- Sits at each end of a transformer's tapped coil, insulates it from the frame and passes the axial pressing force into it.
- Datum: the coil's axis and end face. Coil radii are 144 and 161 mm.
- Sticks inside the coil run on past its end at 144 mm radius. Outside, an insulating cylinder stands at 169 mm.
- 40 mm from the end face, eight radial ribs of a platform press on the part. They are 26 mm wide and 45° apart.
- At the upper end seven leads leave the coil axially at 152.5 mm radius, 4.9° apart, their middle halfway between two ribs. The outer two are 11.8 mm thick, the thickest 13.5 mm. No leads leave the lower end.
- Mineral oil, up to 85 °C.
- Six per transformer make 360 a year.

This ring is a 40 mm high spacer that fills the distance from coil to ribs. Laminated pressboard insulates in oil and bears the pressing force, and a router cuts it without tooling.

It covers the coil's end from 144.5 to 161 mm radius. The 0.5 mm inside lets it slide over the sticks.

A gap of 36° lets the seven leads out. The outer leads stand 14.7° from the middle and their own thickness adds 2.2°, which makes 16.9° against the gap's 18°. The ribs on either side begin at about 17.6°, so both ends of the ring still rest on a rib. A much wider gap would leave the coil's end unsupported there.

The lower end has no leads, but it gets the same ring. One shape then serves all six places.

The model, in OpenSCAD:

```openscad
// Tap end ring.

$fn = 360;

END_RING_H = 40;
CORE_DUCT = 5;
RING_PLAY = 0.5;
CORE_TUBE = [135, 139];
TAP_COIL = [CORE_TUBE[1] + CORE_DUCT, CORE_TUBE[1] + CORE_DUCT + 17];
TAP_RING_GAP = 36;  // degrees, centred on +x

module end_ring(radii, gap) {
    inner = radii[0] + RING_PLAY;

    rotate([0, 0, gap / 2])
        rotate_extrude(angle = 360 - gap)
            translate([inner, 0])
                square([radii[1] - inner, END_RING_H]);
}

end_ring(TAP_COIL, TAP_RING_GAP);
```
